- Holds the upper end of a folding leg's stay inside a stainless table tray.
- Datum: the stay's pivot axis, where it meets the tray's side wall. The wall is 1 mm thick and upright.
- The stay's link swings in a plane parallel to the wall, with its near face 9.7 mm from it. A wave washer fills 0.8 mm between link and anchor.
- The pivot is a shoulder rivet with a 4 mm tenon, set over behind the anchor. The set end needs 2 mm of room.
- The underside of the tabletop is 11.6 mm above the axis; the rim's lip starts 26 mm below it.
- Load: 75 N along the stay.
- A third anchor in each table holds a 25 mm strap by a 4 mm rivet, under the top.
- 60,000 a year in all; damp and grease.

The rivet must be set from behind, so the anchor has to stand off the wall: a bridge. Its crown's face lies 8.9 mm from the wall, which leaves 0.8 mm for the washer. Behind the 1.5 mm crown 7.4 mm stay free, ample for the set tenon.

The bridge is 30 mm wide and reaches from 9 mm above the axis to 21 mm below it, between the top and the lip. Its feet extend the length to 60 mm, with flat ground for spot welds.

75 N acts at the link's middle, 11 mm from the wall. If the two legs of the bridge are taken as simple cantilevers with 11 mm³ each, they see 37 MPa.

430 stainless welds to the tray without a coat to burn off. One stamping serves both stays and the strap, so a single tool pierces the 4.2 mm hole, blanks and forms all 60,000; tumbling rounds the edges.

The part in FreeCAD (millimetres):

```python
"""Stay anchor. Origin on the pivot axis, in the middle of the crown's sheet, 8.15 mm from the wall; +Y points to the wall, +Z up."""

import FreeCAD as App
import Part
from FreeCAD import Vector

SHEET = 1
STIFF = 1.5
LINK = 3
RIVET_HOLE = 4.2
WASHER_GAP = 0.8
LONG_W = 484
LEG_Y = 203.5
INNER = 35
BUSH_H = 3.5
LOWER_Y = LEG_Y + INNER / 2 + BUSH_H + LINK / 2
UPPER_Y = LOWER_Y + LINK + WASHER_GAP
ANCHOR_Y = UPPER_Y + WASHER_GAP + (LINK + STIFF) / 2
ANCHOR_H = LONG_W / 2 - SHEET - ANCHOR_Y  # from an anchor's feet to the middle of its crown

t = STIFF
foot = ANCHOR_H - t / 2
inner, outer = t, 2 * t  # bend radii

# Half of the folded section, from the middle of the crown to the end of a foot and back
z = -6 - 30 / 2
up = Vector(0, 0, 1)
crown_bend = Vector(12 + t / 2 - outer, t / 2 + inner, z)
foot_bend = Vector(12 - t / 2 + outer, foot - t / 2 - inner, z)
section = [
    Part.makeLine(Vector(0, -t / 2, z), Vector(crown_bend.x, -t / 2, z)),
    Part.makeCircle(outer, crown_bend, up, 270, 360),
    Part.makeLine(Vector(12 + t / 2, crown_bend.y, z), Vector(12 + t / 2, foot_bend.y, z)),
    Part.makeCircle(inner, foot_bend, up, 90, 180),
    Part.makeLine(Vector(foot_bend.x, foot - t / 2, z), Vector(30, foot - t / 2, z)),
    Part.makeLine(Vector(30, foot - t / 2, z), Vector(30, foot + t / 2, z)),
    Part.makeLine(Vector(30, foot + t / 2, z), Vector(foot_bend.x, foot + t / 2, z)),
    Part.makeCircle(outer, foot_bend, up, 90, 180),
    Part.makeLine(Vector(12 - t / 2, foot_bend.y, z), Vector(12 - t / 2, crown_bend.y, z)),
    Part.makeCircle(inner, crown_bend, up, 270, 360),
    Part.makeLine(Vector(crown_bend.x, t / 2, z), Vector(0, t / 2, z)),
    Part.makeLine(Vector(0, t / 2, z), Vector(0, -t / 2, z)),
]
half = Part.Face(Part.Wire(Part.sortEdges(section)[0])).extrude(Vector(0, 0, 30))
corners = [e for e in half.Edges if e.CenterOfMass.x > 30 - 0.01 and e.BoundBox.ZLength < 1]
half = half.makeFillet(4, corners)

rivet_hole = Part.makeCylinder(RIVET_HOLE / 2, 2 * t, Vector(0, -t, 0), Vector(0, 1, 0))
anchor = half.fuse(half.mirror(Vector(0, 0, 0), Vector(1, 0, 0))).cut(rivet_hole).removeSplitter()

result = anchor
Part.show(result)
```
